A 10 kg picture tube stands on a shelf in a game cabinet, held by one bracket at each side. Design the right one; we need 2,000 a year.

Datum: the line where the plane behind the tube's lugs meets the shelf's top, at the centreline. Plane and shelf are square to each other; the whole leans back 20°.

The two right-hand lugs have 7 mm holes 177.5 out, 117.5 and 394.5 above the shelf. The tube's rim passes through the lug plane: 362 wide, 286 high, corner radius 45, centred 256 up. The shelf has 8 mm holes for M6 bolts 219 out, 45 and 215 back. The side wall is 282 out, and 280 is free behind the lugs.

Tube and brackets are lifted in together from behind, so give the fitter a grip. For transport, allow five times the tube's weight in any direction, shared by two brackets.

Each bracket sees 5 x 98 / 2 = 245 N, acting about 256 mm up. If that pushes forward, the foot pivots on its front end and the rear bolt, 199 mm behind, holds about 315 N, which is little for M6.

A triangular plate of 2 mm steel, 412 high and 250 deep, carries this in its own plane. It is laser cut, bent twice and zinc plated. It stands 200 mm out, 19 mm clear of the tube's rim. The foot bends outward to reach the shelf's holes; the front flange bends inward behind the lugs. Both stop 16 mm short of the shared corner, so the bends don't run into each other.

The flange is cut away 4 mm clear of the rim. The rim's round corners leave enough metal for the lug holes, which are 6.6 mm. A slot of 110 x 36 in the plate is the fitter's grip. A load from the side bends the plate and is to be tested.

The model, in CadQuery:

```python
"""Right monitor bracket."""

import cadquery as cq

SIDES = (-1, 1)


def grid(x, y):
    return [(i * x, j * y) for i in SIDES for j in SIDES]


WINDOW_Y = 256
TUBE = (362, 286, 45)
EAR = (177.5, 138.5)
BRACKET_T, BRACKET_X, BRACKET_H, BRACKET_L, BRACKET_FLANGE = 2, 200, 412, 250, 32
BRACKET_HOLES = [(BRACKET_X + 19, y) for y in (45, 215)]
EARS = [(x, WINDOW_Y + y) for x, y in grid(*EAR)]


def grown(size, by):
    return size[0] + 2 * by, size[1] + 2 * by, max(size[2] + by, 0.8)


hand = 1

x, t, gap = hand * BRACKET_X, BRACKET_T, 16

web = (
    cq.Workplane("YZ", origin=(x, 0, 0))
    .polyline([(gap, 2 * t), (BRACKET_L, 2 * t), (BRACKET_L, 30), (30, BRACKET_H), (2 * t, BRACKET_H), (2 * t, gap)])
    .close()
    .pushPoints([(105, 190)])
    .slot2D(110, 36, 120)  # hand hole
    .extrude(hand * t)
)

# foot, bent outward
foot = (
    cq.Workplane("XZ", origin=(0, gap, 0))
    .moveTo(x, 3 * t)
    .lineTo(x, 2 * t)
    .tangentArcPoint((x + hand * 2 * t, 0), relative=False)
    .lineTo(x + hand * BRACKET_FLANGE, 0)
    .lineTo(x + hand * BRACKET_FLANGE, t)
    .lineTo(x + hand * 2 * t, t)
    .tangentArcPoint((x + hand * t, 2 * t), relative=False)
    .lineTo(x + hand * t, 3 * t)
    .close()
    .extrude(gap - BRACKET_L)
)

# flange for the tube's ears, bent inward
flange = (
    cq.Workplane("XY", origin=(0, 0, gap))
    .moveTo(x - hand * BRACKET_FLANGE, 0)
    .lineTo(x - hand * t, 0)
    .tangentArcPoint((x + hand * t, 2 * t), relative=False)
    .lineTo(x + hand * t, 3 * t)
    .lineTo(x, 3 * t)
    .lineTo(x, 2 * t)
    .tangentArcPoint((x - hand * t, t), relative=False)
    .lineTo(x - hand * BRACKET_FLANGE, t)
    .close()
    .extrude(BRACKET_H - gap)
)

# room for the tube's rim
width, height, radius = grown(TUBE, 4)
rim = (
    cq.Workplane("XY")
    .box(width, t, height, centered=(True, False, True))
    .edges("|Y")
    .fillet(radius)
    .translate((0, 0, WINDOW_Y))
)

foot_holes = cq.Workplane("XY").pushPoints([(hand * u, v) for u, v in BRACKET_HOLES]).circle(3.3).extrude(t)
ear_holes = cq.Workplane("XZ").pushPoints([ear for ear in EARS if ear[0] * hand > 0]).circle(3.3).extrude(-t)

result = web.union(foot).union(flange).cut(rim).cut(foot_holes).cut(ear_holes)
```
